- Closes the open back of a robot's white elbow casing against flour and crumbs. Fitters take it off to reach plugs and a motor.
- Datum: the casing's flat seat; u up and v across from the elbow axis.
- The casing's outline at the seat is a rounded rectangle, u from -54.5 to 92 mm, v ±55 mm. The cap should carry on its shape.
- M4 threads in the seat at u 80 and -43, v ±37 mm.
- Behind the seat stands a motor tail of 36 mm diameter, centred at u = -12.5, v = 0, which ends 48.5 mm out. A cable bracket at u = 45 ends 32.5 mm out.
- No load but knocks and daily wiping, 0 to 40 °C. Mains-voltage wiring lies inside.
- 1,500 a year.

A light, smooth, white shell in this number is a job for injection moulding. PC-ABS takes knocks, and the V0 grade suits the wiring inside. It is coloured through, so scratches don't show as they would in paint.

The motor sets the height. The cap is 53 mm high with a 2.5 mm wall, which leaves 2 mm over the motor's tail. From the rim its flanks draw in to about 83 x 96 mm at the end, with an 8 mm edge radius. That continues the casing's form, still clears the bracket, and lets the shell leave the mould easily.

Four M4 screws sit in pockets with 3 mm floors close to the seat, so short screws do and the tall flanks aren't squeezed. Each pocket opens sideways to the edge. The mould then needs no slides, and crumbs can be wiped out.

Four screws up to 123 mm apart don't press a bare moulded rim flour-tight, so it is bedded on a thin bead of neutral alkoxy silicone, a kind that attacks neither PC-ABS nor the contacts inside. The bead passes the screw holes on their inner side, so that no flour gets in through them. To take the cap off, fitters undo the screws and slit the bead with a plastic blade. They peel off what is left and lay a new bead each time the cap is fitted.

The model, in FreeCAD:

```python
"""Elbow cap."""

import math
import FreeCAD as App
import Part
from FreeCAD import Vector

X, Y, Z = Vector(1, 0, 0), Vector(0, 1, 0), Vector(0, 0, 1)
DRAFT = 1.5
SLOPE = math.tan(math.radians(DRAFT))
CLEAR = {3: 3.4, 4: 4.5, 5: 5.5, 6: 6.6, 8: 9}
CAP_HEAD = {3: (5.5, 2.5), 4: (7, 3), 5: (8.5, 4), 6: (10, 5), 8: (13, 6)}  # ISO 4762: head, key
COVER_WALL = 2.5
COVER_SEAT = 3
ELBOW_SEAM = 48
ELBOW_ROWS = ((-66, -14, 94, -54, 54, 2), (-58, -15, 94, -54, 54, 2), (-42, -29, 94, -54.5, 54.5, 2.4), (-22, -45, 95, -55, 55, 3), (5, -54, 96, -55.5, 55.5, 3.6),
              (34, -55, 96, -55.5, 55.5, 4), (48, -54.5, 92, -55, 55, 4), (66, -53, 79, -53.5, 53.5, 4), (84, -49, 57, -51, 51, 4), (101, -44, 39, -48, 48, 4))
ELBOW_END = 8  # edge radius of the flat end
ELBOW_CAP_SCREWS = ((80, 37, 35), (80, -37, -35), (-43, 37, 145), (-43, -37, -145))


def spline(points, start, end):
    """The smooth cubic through points at parameters 0, 1, 2 and on, with the derivatives start and end at its ends."""
    last = len(points) - 1
    second, last_but_one = points[0] + start * (1 / 3), points[-1] - end * (1 / 3)
    u, w, steps = second, 0.0, []
    for i in range(1, last):
        left, right = 3 if i == 1 else 2, 3 if i == last - 1 else 2
        pivot = 12 - left - right - left * w
        u, w = (points[i] * 12 - u * left) * (1 / pivot), right / pivot
        steps.append((u, w))
    poles = [points[-1], last_but_one]
    for u, w in reversed(steps):
        poles.append(u - poles[-1] * w)
    poles += [second, points[0]]
    curve = Part.BSplineCurve()
    curve.buildFromPolesMultsKnots(poles[::-1], [4] + [1] * (last - 1) + [4], [float(k) for k in range(last + 1)], False, 3)
    return curve.toShape()


def section(x, y0, y1, z0, z1, n, slope):
    """The outline across X at x: y0 to y1 wide at mid height, z0 to z1 high. n: 2 an ellipse, 3 full, 6 nearly square. Both halves lean in from mid by slope, the draft."""
    y, half, mid, edges = (y0 + y1) / 2, (y1 - y0) / 2, (z0 + z1) / 2, []
    for high in (z1 - mid, z0 - mid):
        lean = min(slope * abs(high), 0.6 * half)
        turns = [k * math.pi / 400 for k in range(401)]
        rise = [abs(math.sin(t)) ** (2 / n) if 0 < k < 400 else 0 for k, t in enumerate(turns)]
        fine = [Vector(x, y + (half - lean * r) * math.copysign(abs(math.cos(t)) ** (2 / n), math.cos(t)), mid + high * r) for t, r in zip(turns, rise)]
        run = [0.0]
        for a, b in zip(fine, fine[1:]):
            run.append(run[-1] + (b - a).Length)
        points = [fine[0]]
        for k in range(1, 12):
            s = run[-1] * k / 12
            i = sum(r <= s for r in run) - 1
            points.append(fine[i] + (fine[i + 1] - fine[i]) * ((s - run[i]) / (run[i + 1] - run[i])))
        points.append(fine[-1])
        ways = [Vector(0, -lean, way * high).normalize() * (run[-1] / 12) for way in (1, -1)]
        edges.append(spline(points, *ways))
    return Part.Wire(edges)


def rounded(s, depth):
    """Rows that close the end s over depth: flat, with an edge of that radius."""
    x, y0, y1, z0, z1, n = s
    out = []
    for f in (0.12, 0.2, 0.3, 0.4, 0.5, 0.6, 0.7, 0.8, 0.87, 0.93, 0.97, 0.99, 1):
        edge = abs(depth) * (1 - f)
        out.append((x + depth * (1 - math.sqrt(1 - f * f)), y0 + edge, y1 - edge, z0 + edge, z1 - edge, n))
    return out


def even(rows):
    """Rows at even steps, on curves that pass through the given ones and never overshoot them: a loft through uneven sections bulges."""
    steps = [math.hypot(b[0] - a[0], max(abs(v - u) for u, v in zip(a[1:5], b[1:5]))) for a, b in zip(rows, rows[1:])]
    rates = [[(v - u) / h for u, v in zip(a, b)] for a, b, h in zip(rows, rows[1:], steps)]
    slopes = [rates[0], *([2 * p * q / (p + q) if p * q > 0 else 0 for p, q in zip(a, b)] for a, b in zip(rates, rates[1:])), rates[-1]]
    out, count = [], min(max(round(sum(steps) / 15), 20), 40)
    for i in range(count):
        s, k = i * sum(steps) / (count - 1), 0
        while k < len(steps) - 1 and s > steps[k]:
            s, k = s - steps[k], k + 1
        t, h = s / steps[k], steps[k]
        out.append([(1 + 2 * t) * (1 - t) ** 2 * a + t * (1 - t) ** 2 * h * p + t * t * (3 - 2 * t) * b + t * t * (t - 1) * h * q
                    for a, b, p, q in zip(rows[k], rows[k + 1], slopes[k], slopes[k + 1])])
    return out


def laid(rows, wall, end, past):
    if wall:
        slope = lambda k, i: (rows[min(k + 1, len(rows) - 1)][i] - rows[max(k - 1, 0)][i]) / (rows[min(k + 1, len(rows) - 1)][0] - rows[max(k - 1, 0)][0])
        moved = []
        for k, r in enumerate(rows):
            moved.append((r[0], *(r[i] + wall * math.hypot(1, slope(k, i)) * (1 if i % 2 else -1) for i in range(1, 5)), r[5]))
        rows = [(moved[0][0] - past, *moved[0][1:]), *moved[1:]]
    last, near = rows[-1], rows[-2]
    ends = rounded((last[0] - wall, *last[1:]), -max(end - wall, 1))
    # the flanks keep their slope into the edge
    ends = [(r[0], *(r[i] + (near[i] - last[i]) * (r[0] - last[0]) / (near[0] - last[0]) for i in range(1, 5)), r[5]) for r in ends]
    return even([*rows[:-1], *ends[::-1]])


def body(rows, wall=0.0, end=8, past=1.0):
    """A smooth solid along X through rows (x, y0, y1, z0, z1, n), cut square at its start and closed flat at its end, with an edge of radius end.
    With wall: the room inside, which runs past the open start."""
    rows = laid(rows, wall, end, past)
    near = [(rows[max(k - 1, 0)], rows[min(k + 1, len(rows) - 1)]) for k in range(len(rows))]
    steep = [min(math.hypot(1, max(abs(b[1] - a[1]), abs(b[2] - a[2])) / (b[0] - a[0])), 4) for a, b in near]
    return Part.makeLoft([section(*r, SLOPE * s) for r, s in zip(rows, steep)], True, False, False, 8)


def polar(radius, angle, z=0):
    return Vector(radius * math.cos(math.radians(angle)), radius * math.sin(math.radians(angle)), z)


def outline(corners, inset=0.0, z=0.0):
    """The band laid anticlockwise round two circles (x, y, r)."""
    (a, ra), (b, rb) = [(Vector(x, y, z), r - inset) for x, y, r in corners]
    turn = math.atan2(b.y - a.y, b.x - a.x)
    lean = math.acos((ra - rb) / (b - a).Length)
    right, left = polar(1, math.degrees(turn - lean)), polar(1, math.degrees(turn + lean))
    return Part.Wire([
        Part.LineSegment(a + right * ra, b + right * rb).toShape(),
        Part.ArcOfCircle(Part.Circle(b, Z, rb), turn - lean, turn + lean).toShape(),
        Part.LineSegment(b + left * rb, a + left * ra).toShape(),
        Part.ArcOfCircle(Part.Circle(a, Z, ra), turn + lean, turn - lean + 2 * math.pi).toShape(),
    ])


def slab(corners, *levels):
    """A solid through an outline at levels (z, inset), with straight flanks."""
    return Part.makeLoft([outline(corners, inset, z) for z, inset in levels], True, True)


def elbow_loft(wall=0.0):
    return body(ELBOW_ROWS, wall, end=ELBOW_END)


# The cap's x, y and z lie along Y, Z and X
ELBOW_CAP = App.Placement(X * ELBOW_SEAM, App.Rotation(Vector(1, 1, 1), 120))


def screwed_shell(skin, room, screws, size, wall, height):
    """A skin less its screw pockets and holes, and its room less the bosses round them."""
    radius = CAP_HEAD[size][0] / 2 + 0.6
    pockets = [[(x, y, radius), (x + polar(14, a).x, y + polar(14, a).y, radius + 1.5)] for x, y, a in screws]
    outside = skin.cut([slab(p, (COVER_SEAT, 0), (height, -SLOPE * height)) for p in pockets])
    outside = outside.cut([Part.makeCylinder(CLEAR[size] / 2, COVER_SEAT + 2, Vector(x, y, -1)) for x, y, _ in screws])
    inside = room.cut([slab(p, (-1, -0.8 * wall), (height, -0.8 * wall - SLOPE * height)) for p in pockets])
    return outside, inside


def above(solid, place, front=-200):
    """What a skin has above a cap's seat and behind its front, in the cap's coordinates."""
    return solid.transformed(place.inverse().toMatrix()).common(Part.makeBox(400, 400, 200, Vector(front, -200, 0)))


def elbow_cap_shell():
    return screwed_shell(above(elbow_loft(), ELBOW_CAP), above(elbow_loft(COVER_WALL), ELBOW_CAP), ELBOW_CAP_SCREWS, 4, COVER_WALL, 60)


# The rim is bedded on sealant, which is not drawn
outside, room = elbow_cap_shell()
cover = outside.cut(room)

result = cover
Part.show(result)
```
